This sun gear takes the motor's 1.1 Nm peak torque into the first planetary stage of a robot joint, at up to 4,800 rpm. Taking the planets' front faces as zero, three planets (30 teeth, module 0.5, 20°, profile shift -0.3, 5 mm wide) stand on a 22.5 mm circle inside a fixed ring of 75 teeth; the hollow motor shaft begins at 5.4 mm with a 5.5 mm bore, and a rotor bearing's seat on that shaft starts at 11.1 mm and must not be swollen. A plastic thrust ring of 6 mm runs on the gear's front end, and a 2.5 mm shaft passes through its centre. Grease all round; flanks cannot be ground after hardening; 1,500 a year.

The ring and planets leave 75 - 2 × 30 = 15 teeth. Without a shift a hob would undercut so few, so the sun takes +0.3, which also answers the planets' -0.3 and keeps the centre distance. It is hobbed from 16MnCr5 and case-hardened, each tooth 0.025 mm thin for the quench.

The sun is pressed into the motor shaft until the teeth's rear face meets its end, at any angle. The shank has two jobs and a length for each: 3 mm ground to 5.52 mm centres it, and 2.2 mm of straight knurl, 5.58 mm over the ridges, drives. It stops at 10.6 mm, half a millimetre ahead of the bearing seat.

A 3.2 mm bore clears the shaft inside. That leaves a tube that sees 38 MPa in torsion at peak.

CAD program (build123d, mm):

```python
"""Input sun. Pressed into the rotor shaft up to its teeth, at any angle: the shank's ground end centres it, and its knurl drives.

z counts from the joint's front face toward the motor: the planets' front faces, the brief's zero, lie at z = 23.6.
"""

from math import acos, cos, degrees, hypot, pi, radians, sin, tan
from build123d import *

PRESS = 0.02
KNURL = 0.08  # over the ridges of a straight knurl
LEAD = 0.3  # lead-in chamfer
PRESSURE_ANGLE = 20
M1 = 0.5
SUN1 = 15
SHIFT1 = 0.3
M2 = 0.6
THINNING = {M1: 0.025, M2: 0.02}
STAGE1_Z = 23.6
SUN_BORE = 3.2
SHANK_D, SHANK_KNURL, SHANK_END = 5.5, 2.2, 34.2  # ends ahead of the bearing seat, which it would swell
NOSE_Z = 29


def polar(d, angle):
    return (d / 2 * cos(radians(angle)), d / 2 * sin(radians(angle)))


def spaced(count, first=0):
    return [first + 360 * k / count for k in range(count)]


def corners(outline):
    """The (radius, z) corners of a turned outline, with its chamfers."""
    points, out = [(row[0] / 2, row[1]) for row in outline], []
    for k, (row, (r, z)) in enumerate(zip(outline, points)):
        if len(row) == 2:
            out.append((r, z))
            continue
        for r1, z1 in (points[k - 1], points[(k + 1) % len(points)]):
            share = row[2] / hypot(r1 - r, z1 - z)
            out.append((r + (r1 - r) * share, z + (z1 - z) * share))
    return out


def half_section(outline):
    with BuildSketch(Plane.XZ) as section:
        with BuildLine():
            Polyline(corners(outline), close=True)
        make_face()
    return section.sketch


def prism(sketch, z0, z1, mode=Mode.ADD):
    """Extrudes a sketch between two depths."""
    extrude(sketch.moved(Location((0, 0, z0))), amount=z1 - z0, dir=(0, 0, 1), mode=mode)


def tip_d(module, teeth, shift=0):
    return module * (teeth + 2 + 2 * shift)


def gear_sketch(module, teeth, shift, thinning, tip, root=None):
    """Involute teeth, one of them on +X; each flank is the arc through three points of its involute."""
    alpha = radians(PRESSURE_ANGLE)
    base = module * teeth * cos(alpha)
    root = root or module * (teeth - 2.5 + 2 * shift)
    at_base = (pi / 2 + 2 * shift * tan(alpha) - thinning / module) / teeth + tan(alpha) - alpha
    start = max(base, root)
    flank = [start + (tip - start) * share for share in (0, 0.45, 1)]
    half = [degrees(at_base - tan(acos(base / d)) + acos(base / d)) for d in flank]
    foot = half[0] + (degrees(0.6 * module / root) if root < base else 0)  # where the root fillet ends
    with BuildSketch() as gear:
        with BuildLine(mode=Mode.PRIVATE) as tooth:
            for side in (-1, 1):
                ThreePointArc([polar(d, side * a) for d, a in zip(flank, half)])
                if foot > half[0]:
                    TangentArc(polar(start, side * half[0]), polar(root, side * foot), tangent=polar(-2, side * half[0]))
            CenterArc((0, 0), tip / 2, -half[-1], 2 * half[-1])
            CenterArc((0, 0), root / 2, foot, 360 / teeth - 2 * foot)
        make_face([e.rotate(Axis.Z, a) for a in spaced(teeth) for e in tooth.edges()])
    return gear.sketch


def hobbed(module, teeth, shift=0):
    """What the hob leaves of a blank."""
    return gear_sketch(module, teeth, shift, THINNING[module], tip_d(module, teeth, shift) + 0.1)


SHANK_PILOT_Z = NOSE_Z + SHANK_KNURL
INPUT_SUN = [(SUN_BORE, STAGE1_Z), (tip_d(M1, SUN1, SHIFT1), STAGE1_Z, LEAD), (tip_d(M1, SUN1, SHIFT1), NOSE_Z), (SHANK_D + KNURL, NOSE_Z),
             (SHANK_D + KNURL, SHANK_PILOT_Z), (SHANK_D + PRESS, SHANK_PILOT_Z), (SHANK_D + PRESS, SHANK_END, LEAD), (SUN_BORE, SHANK_END)]

with BuildPart() as sun:
    revolve(half_section(INPUT_SUN), Axis.Z)
    prism(hobbed(M1, SUN1, SHIFT1), STAGE1_Z, SHANK_END, Mode.INTERSECT)

result = sun.part
```
